Hanging a drone's spray tank from its legs takes four of these, 8,000 a year. The datum is the point where the axis of a 20 mm leg tube, which leans 20 degrees inward toward the top and may not be drilled, crosses the plane of a level ledge on the tank: two upward-facing M4 threads lie in the ledge 34.5 mm inboard and 15 mm to either side, and may be 1.5 mm out of place inboard or outboard. The ledge is 52 mm wide and ends 46 mm inboard, the tank's side below it stays 17 mm from the axis, and the clamp carries 90 N downward in a hard landing, wet with crop chemicals.

The clamp has to grip a leaning tube and offer a level face to the tank. It is a slit collar with a flange on top, moulded in one piece of PA6-GF30.

The collar is about 25 mm across and stays clear of the tank's side. An M4 bolt through two ears closes the 2 mm slit, so the leg needs no hole and the height can be set.

The flange is 4 mm thick and lies on the ledge. From the screws to the collar's edge the lever is about 20 mm, so 90 N gives 1.8 N m. Over a section 28 mm wide that is 24 MPa, which the nylon bears.

The screw holes are slots 9 mm long, pointing inboard. They lean with the leg: on the level they measure 9.4 mm, less 4 x tan 20° = 1.5 mm through the flange, which leaves an upright M4 screw 1.95 mm either way. That takes up the tank's 1.5 mm of scatter. Slots 8 mm long would leave 1.4 mm and miss it by 0.1 mm.

The mould opens along the leg's axis. Flange edges, slots and bore follow that direction, and a slide cores the bolt hole.

CAD program (FreeCAD, mm):

```python
"""Tank clamp. The origin is on the leg's axis at the flange's top, 4 mm above the ledge; z points up the leg, and -x inboard."""

import math
import FreeCAD as App
import Part
from FreeCAD import Vector

DRAFT = 1  # degrees, on mouldings
RIB_DRAFT = 0.65
CLEAR_M4 = 4.5
LEAN = 20
LEG_D = 20
FITTING_D = 25.4
SLIT, EAR_W, EAR_REACH, PINCH_R = 2, 10, 21, 16.5  # the collar is slit, and a bolt through its ears draws it onto the tube
FLANGE_T = 4
CLAMP_L = 17
CLAMP_BOLT = 11
CLAMP_SCREWS, CLAMP_SLOT = [(-33, 15), (-33, -15)], 9
LEVEL = App.Placement(Vector(0, 0, 0), App.Rotation(Vector(0, 1, 0), LEAN))  # the horizontal, as a leg sees it


def slope(degrees):
    return math.tan(math.radians(degrees))


CLAMP_PINCH = Vector(0, -PINCH_R, -CLAMP_BOLT)


def outline(points, radius, z=0, inset=0):
    """A convex, anticlockwise polygon with rounded corners, drawn in by inset."""
    corners = [Vector(x, y, z) for x, y in points]
    arcs = []
    for i, corner in enumerate(corners):
        before = corner - corners[i - 1]
        after = corners[(i + 1) % len(corners)] - corner
        n1 = Vector(-before.y, before.x, 0).normalize()
        n2 = Vector(-after.y, after.x, 0).normalize()
        centre = corner + (n1 + n2) * (radius / (1 + n1.dot(n2)))
        middle = (n1 + n2).normalize()
        r = radius - inset
        arcs.append((centre - n1 * r, centre - middle * r, centre - n2 * r))
    edges = []
    for i, (start, middle, end) in enumerate(arcs):
        edges.append(Part.Arc(start, middle, end).toShape())
        edges.append(Part.LineSegment(end, arcs[(i + 1) % len(arcs)][0]).toShape())
    return Part.Wire(edges)


def rectangle(x0, x1, y0, y1, z):
    return Part.makePolygon([Vector(x0, y0, z), Vector(x1, y0, z), Vector(x1, y1, z), Vector(x0, y1, z), Vector(x0, y0, z)])


def slot(centre, length, width):
    r = width / 2
    h = length / 2 - r
    a, b = centre + Vector(-h, -r, 0), centre + Vector(h, -r, 0)
    c, d = centre + Vector(h, r, 0), centre + Vector(-h, r, 0)
    return Part.Wire([
        Part.LineSegment(a, b).toShape(),
        Part.Arc(b, centre + Vector(h + r, 0, 0), c).toShape(),
        Part.LineSegment(c, d).toShape(),
        Part.Arc(d, centre + Vector(-h - r, 0, 0), a).toShape(),
    ])


def seat(d, mouth, end, lead=0.6):
    """A parallel bore with a lead-in chamfer at its mouth."""
    hole = Part.makeCylinder(d / 2, end - mouth, Vector(0, 0, mouth))
    return hole.fuse(Part.makeCone(d / 2 + lead, d / 2, lead, Vector(0, 0, mouth)))


def collar(length, bolt, angle):
    """The outside of a ring round a leg under a level flange, with ears that point that way."""
    top = 9
    grow = (top + bolt) * slope(RIB_DRAFT)
    narrowing = (top + length) * slope(RIB_DRAFT)
    r = FITTING_D / 2 + grow
    ring = Part.makeCone(r - narrowing, r, top + length, Vector(0, 0, -length))
    reach, half = EAR_REACH + grow, EAR_W / 2 + grow
    points = [(0, -half), (reach, -half), (reach, half), (0, half)]
    ears = Part.makeLoft([outline(points, 1, top), outline(points, 1, -length, narrowing)], True, True)
    ears.rotate(Vector(0, 0, 0), Vector(0, 0, 1), angle)
    below = Part.makeBox(120, 120, 60, Vector(-60, -60, -60)).transformed(LEVEL.toMatrix())
    return ring.fuse(ears).common(below).removeSplitter()


def slit(shape, reach, mouth, end, frame):
    """Cuts a collar open along the frame's x, from the height mouth to end."""
    inset = (end - mouth) * slope(RIB_DRAFT)
    wide = rectangle(0, reach, -SLIT / 2, SLIT / 2, mouth)
    narrow = rectangle(inset, reach - inset, -SLIT / 2 + inset, SLIT / 2 - inset, end)
    return shape.cut(Part.makeLoft([wide, narrow], True, True).transformed(frame.toMatrix()))


def flange(corners, radius):
    """A level plate on a leaning collar; its edges follow the leg."""
    lower = App.Placement(Vector(0, 0, -FLANGE_T / math.cos(math.radians(LEAN))), LEVEL.Rotation)
    upper_wire = outline(corners, radius).transformed(LEVEL.toMatrix())
    under_wire = outline(corners, radius, inset=0.15).transformed(lower.toMatrix())
    return Part.makeLoft([upper_wire, under_wire], True, True)


clamp = collar(CLAMP_L, CLAMP_BOLT, -90)
clamp = clamp.fuse(flange([(-41, -21), (-25, -21), (-4, -9), (-4, 9), (-25, 21), (-41, 21)], 4)).removeSplitter()
clamp = clamp.cut(seat(LEG_D, -CLAMP_L, 8))
clamp = slit(clamp, EAR_REACH + 2, -CLAMP_L, 1, App.Placement(Vector(0, 0, 0), App.Rotation(Vector(0, 0, 1), -90)))
for x, y in CLAMP_SCREWS:  # slots, cored along the leg, take up the tank's scatter; their lean costs an upright screw 1.5 mm of their length
    start = LEVEL.multVec(Vector(x, y, -FLANGE_T / 2)) - Vector(0, 0, FLANGE_T + 1)
    height = 2 * FLANGE_T + 2
    narrowing = 2 * height * slope(DRAFT)
    clamp = clamp.cut(Part.makeLoft([
        slot(start, CLAMP_SLOT, CLEAR_M4 + 0.2),
        slot(start + Vector(0, 0, height), CLAMP_SLOT - narrowing, CLEAR_M4 + 0.2 - narrowing),
    ], True, True))
clamp = clamp.cut(Part.makeCylinder(CLEAR_M4 / 2, 1.5 * EAR_W + 1, CLAMP_PINCH - Vector(EAR_W / 2 + 1, 0, 0), Vector(1, 0, 0)))

result = clamp.removeSplitter()
Part.show(result)
```
